- Closes the gap round a lead socket where it leaves a servo's bottom cover, and presses the circuit board up against its stops.
- Socket: 7.9 x 4.5 mm, standing square to the board. Its centre is the datum.
- Cover: an 8.3 x 4.9 mm window round the socket, with corners R0.6.
- The space between board and cover floor is 0.5 mm high with a board of 0.8 mm. The stops meet the board's far face and boards vary by ±0.1 mm, so the space runs from 0.4 to 0.6 mm.
- Along the floor, a side wall stands 3.5 mm from the datum across the socket, and a glued film begins 5.7 mm from it lengthwise.
- It has to stay on the socket by itself while the cover is fitted.
- Dust and damp air, -10 to +50 °C, with traces of gear grease.
- 3,000 a year.

A flat rubber frame does both jobs. It is cut from 0.6 mm NBR, which stands up to grease. In the 0.5 mm space it is squeezed by 0.1 mm, or 17%. That closes the window and pushes the board up, but only if the board has its full 0.8 mm. A 0.7 mm board leaves a space of 0.6 mm, and there a 0.6 mm frame isn't squeezed at all. So the sheet is matched to each lot of boards, and cut only when they have been measured. Their thickness goes into the program as `BOARD_T`, and `SEAL_T` comes out 0.1 mm thicker than the space they leave, so 0.5 to 0.7 mm. Measure the sheet as well: rubber this thin can itself be 0.1 mm off, which is the whole squeeze. Board and sheet together may stray by 0.05 mm, which still leaves half of it; a board that strays further gets a frame from sheet matched to the space which that board leaves.

The outside is 9.9 x 6.5 mm, so the frame covers the floor by 0.8 mm on every side of the window. It still stays 0.25 mm from the side wall and 0.75 mm from the film.

The opening is 7.8 x 4.4 mm, 0.1 mm smaller than the socket each way, so the frame grips and can't fall off during assembly. Being flat, it is die-cut from sheet and needs no rubber mould. The die has to be milled from solid steel, to 0.05 mm. A steel-rule die can be 0.25 mm out, which would lose the grip, and its blades can hardly stand 1.05 mm apart, as this rim asks.

The part in FreeCAD (millimetres):

```python
"""Socket seal. A rubber frame that grips the socket, and is squeezed between the board and the cover's floor"""

import FreeCAD as App
import Part
from FreeCAD import Vector

SOCKET_SIZE = (7.9, 4.5, 6)
WINDOW_R = 0.6
SEAL_RIM, SEAL_SQUEEZE, SEAL_GRIP = 1, 0.1, 0.1
BOARD_T = 0.8  # measured on each lot of boards, 0.7 to 0.9
STOP_H = 1.3  # from the cover's floor to the board's stops
SEAL_T = STOP_H - BOARD_T + SEAL_SQUEEZE  # of the sheet to cut for that lot


def rounded_box(length, width, height, radius):
    """A box centred on the Z axis, standing on XY, with rounded upright edges"""
    box = Part.makeBox(length, width, height, Vector(-length / 2, -width / 2, 0))
    upright = [e for e in box.Edges if abs(e.CenterOfMass.z - height / 2) < 1e-4]
    return box.makeFillet(radius, upright)


length, width, _ = SOCKET_SIZE
seal = rounded_box(length + 2 * SEAL_RIM, width + 2 * SEAL_RIM, SEAL_T, SEAL_RIM)
window = rounded_box(length - SEAL_GRIP, width - SEAL_GRIP, SEAL_T, WINDOW_R)

result = seal.cut(window)
Part.show(result)
```
